- Drive wheel of a 7.3 kg robotic mower that climbs 30% on wet grass. 200,000 a year.
- Datum: the outer end of the drive shaft.
- Shaft: 10 mm, with two flats 8 mm apart over its last 26 mm and an M5 thread in its end.
- The axle runs 105 mm above the lawn.
- The motor housing's face is 26.5 mm behind the datum; nothing may stand more than 12 mm in front of it.
- Loads: 4.2 N m peak torque; 143 N when the mower is put down hard.
- A coloured insert, 2.3 mm thick, covers the outer face. Its 12 pegs, about 2.5 mm thick, are melted over from behind: six on radius 36, six on radius 84.25. It is 173 mm across and open between its six spokes; five of them have a slot, 14.4 mm wide, from radius 43 out through the edge; the wheel's face rises 1 mm into these slots. A 28 mm cap hides the screw.

The axle height sets a radius of 105 mm over the tread: a rim of 100 mm radius with 5 mm lugs. Two rows of 17 lugs are staggered by half a pitch, so a lug meets the ground every 660 / 34 = 19 mm.

The torque goes through the flats. With about 22 mm of bore on them, 4.2 N m gives some 32 MPa at their edges, which glass-filled PP carries without a metal hub.

The wheel is injection moulded, hollow and open toward the mower, with walls of 3.2 mm and 2.4 mm ribs behind. The outer face is closed, with six spokes between pockets 12 mm deep. The peg holes run right through short bosses, so the pegs' ends can be reached from the open back. A 3 mm web at the shaft's end takes the screw, and three lips in front of it hold the cap.

The part in CadQuery (millimetres):

```python
"""Wheel. z runs outward along the axle from the tread's inner edge; the shaft's outer end lies at z = 19."""

import math
import cadquery as cq

WHEEL_X, WHEEL_R, WHEEL_W, LUG_H, LUGS, SPOKES = 137, 100, 27, 5, 17, 6


def polar(r, angle):
    return r * math.cos(math.radians(angle)), r * math.sin(math.radians(angle))


def slope(degrees):
    return math.tan(math.radians(degrees))


def outline(plane, points, r=0, inset=0):
    """A polygon with round corners (one radius, or one for each), moved inward by inset."""
    radii = list(r) if isinstance(r, (list, tuple)) else [r] * len(points)
    if sum(a[0] * b[1] - a[1] * b[0] for a, b in zip(points, [*points[1:], points[0]])) < 0:
        points, radii = points[::-1], radii[::-1]
    corners, ends = [cq.Vector(x, y) for x, y in points], []
    for k, p in enumerate(corners):
        a, b = (p - corners[k - 1]).normalized(), (corners[(k + 1) % len(corners)] - p).normalized()
        p = p + cq.Vector(-a.y - b.y, a.x + b.x) * (inset / (1 + a.dot(b)))
        reach = max(radii[k] - inset, 0) * math.tan(a.getAngle(b) / 2) if radii[k] else 0
        ends.append((p - a * reach, p + b * reach))
    wire = plane.moveTo(ends[-1][1].x, ends[-1][1].y)
    for start, end in ends:
        wire = wire.lineTo(start.x, start.y)
        if (end - start).Length > 1e-6:
            wire = wire.tangentArcPoint((end.x, end.y), relative=False)
    return wire.close()


def prism(points, z0, z1, draft, r=0):
    """An outline drawn from z0 to z1, narrowing on the way by its draft."""
    first = outline(cq.Workplane("XY", origin=(0, 0, z0)), points, r)
    last = outline(cq.Workplane("XY", origin=(0, 0, z1)), points, r, abs(z1 - z0) * slope(draft))
    return cq.Workplane(obj=cq.Solid.makeLoft([first.val(), last.val()], True))


def box(x0, x1, y0, y1):
    return [(x0, y0), (x1, y0), (x1, y1), (x0, y1)]


def turned(points, r=0, angle=360):
    """An outline (radius, z) revolved about z."""
    return outline(cq.Workplane("XZ"), points, r).revolve(angle, (0, 0), (0, 1))


def post(d, z0, z1, draft=0):
    """A boss or pin of diameter d at z0, narrowing toward z1 by its draft."""
    return turned([(0, z0), (d / 2, z0), (d / 2 - abs(z1 - z0) * slope(draft), z1), (0, z1)])


def bore(d, z0, z1, lead=0.5, draft=0):
    """A hole that opens at z0 with a lead-in; d holds at half its depth."""
    way, taper = math.copysign(1, z1 - z0), abs(z1 - z0) / 2 * slope(draft)
    return turned([(0, z0 - way * 0.05), (d / 2 + taper + lead + 0.05, z0 - way * 0.05), (d / 2 + taper, z0 + way * lead), (d / 2 - taper, z1), (0, z1)])


def rib(x0, x1, t, z0, z1, draft=0.6):
    """A rib along x, t thick at its root z0."""
    return prism(box(x0, x1, -t / 2, t / 2), z0, z1, draft)


FACE_Z, WHEEL_WALL, SPOKE_W, POCKET = 26.5, 3.2, 23, 12
RING_R, RING_W = 86.5, 4.5
PEGS = [polar(36, 60 * k) for k in range(SPOKES)] + [polar(RING_R - RING_W / 2, 30 + 60 * k) for k in range(SPOKES)]
PEG_D = 2.5
PEG_L = 7.5
SHAFT_D = 10
SHAFT_FLAT = 4
SHAFT_END = 156
CAP_SEAT = 22


def sector(inset, z):
    """The window between two spokes."""
    half, r = SPOKE_W / 2 + inset, RING_R - RING_W - inset
    tip = 180 / SPOKES - math.degrees(math.asin(half / r))
    wire = (
        cq.Workplane("XY", origin=(0, 0, z))
        .moveTo(half / math.sin(math.pi / SPOKES), 0)
        .lineTo(*polar(r, -tip))
        .threePointArc((r, 0), polar(r, tip))
        .close()
        .val()
    )
    return wire.fillet2D(3, wire.Vertices())


def around(body, count, start=0):
    return cq.Workplane().newObject(
        [body.val().rotate(cq.Vector(0, 0, 0), cq.Vector(0, 0, 1), start + 360 * k / count) for k in range(count)]
    )


def at_pegs(body):
    return cq.Workplane("XY").pushPoints(PEGS).eachpoint(lambda loc: body.val().moved(loc))


def cap_windows():
    """Through the hub, under the three lips that hold the cap."""
    return around(turned(box(12.6, 14.5, CAP_SEAT - 4, CAP_SEAT + 1.8), angle=24), 3, -12)


mid, r, t, web = WHEEL_W / 2, WHEEL_R, WHEEL_WALL, SHAFT_END - WHEEL_X


def pocket(w):
    body = cq.Solid.makeLoft([sector(0.3 - w, FACE_Z + 0.5), sector(4.8 - w * 0.75, FACE_Z - POCKET - w)], True)
    return cq.Workplane(obj=body).faces("<Z").edges().fillet((t + w * 0.7) / 2)


def lug(end):
    return prism([(r - 2, -3.2), (r + LUG_H, -1.7), (r + LUG_H, 1.7), (r - 2, 3.2)], mid, end, 1.5, [0, 0.8, 0.8, 0])


wheel = turned(
    [(0, 0), (r - 0.3, 0), (r, mid), (r - 0.3, WHEEL_W - 1), (RING_R + 0.4, FACE_Z + 1), (RING_R + 0.3, FACE_Z), (0, FACE_Z)],
    [0, 0, 0, 3, 0, 0, 0],
)

room = turned(
    [(9, -1), (r - t - 0.2, -1), (r - t - 0.6, FACE_Z - t - 0.6), (17, FACE_Z - t), (16.6, web), (9.3, web)],
    [0, 0, t / 2, t / 2, 0, t / 2],
)
room = room.cut(around(pocket(t), SPOKES, 30), clean=False)
# the rims of the six pockets
room = room.edges().filter(lambda e: e.Center().z > FACE_Z - t - 1 and abs(e.Center().y) > 1).fillet(t / 2)
ribs = around(rib(8, 30, 2.4, FACE_Z, 2), SPOKES, 30)
for a in (20, 40):
    ribs = ribs.add(around(rib(76, r - 2, 2.4, FACE_Z, 2), SPOKES, a))
room = room.cut(ribs.add(at_pegs(post(6.4, FACE_Z, FACE_Z - PEG_L, 1))), clean=False)
wheel = wheel.cut(room).cut(around(pocket(0), SPOKES, 30))

# raised pads on all spokes but the first
pad = (
    cq.Workplane("XY", origin=(0, 0, FACE_Z - 1))
    .center((43 + 95) / 2, 0)
    .rect(95 - 43 - 2 * 0.25, 2 * (7.2 - 0.25))
    .extrude(2)
    .edges("|Z and <X")
    .fillet(7 - 0.25)
    .intersect(post(2 * RING_R + 2, 0, 40))
)
wheel = wheel.union(cq.Workplane().newObject(around(pad, SPOKES).vals()[1:]))
wheel = wheel.union(around(lug(WHEEL_W - 1.8), LUGS).add(around(lug(0.8), LUGS, 180 / LUGS)))

# hub with two flats in its bore, and the seats of cap and insert
wheel = wheel.union(post(18, 0, -5, 1))
shaft = post(SHAFT_D + 0.12, -6, web).intersect(cq.Workplane("XY").box(2 * (SHAFT_FLAT + 0.06), 2 * SHAFT_D, 100))
wheel = wheel.cut(shaft.add(bore(SHAFT_D - 1.8, -5, -3, 1.4)).add(post(5.4, web - 1, 30)))
lips = around(turned([(14, CAP_SEAT + 1.8), (15, CAP_SEAT + 1.8), (15, FACE_Z - 0.5), (14.5, FACE_Z - 0.5), (14, FACE_Z - 1.8)], angle=24), 3, -12)
seat = post(29, 30, CAP_SEAT).cut(lips, clean=False)
wheel = wheel.cut(seat.add(cap_windows()))
wheel = wheel.cut(at_pegs(bore(PEG_D + 0.25, FACE_Z, FACE_Z - PEG_L - 0.1, 0.3, 0.6)))

result = wheel
```
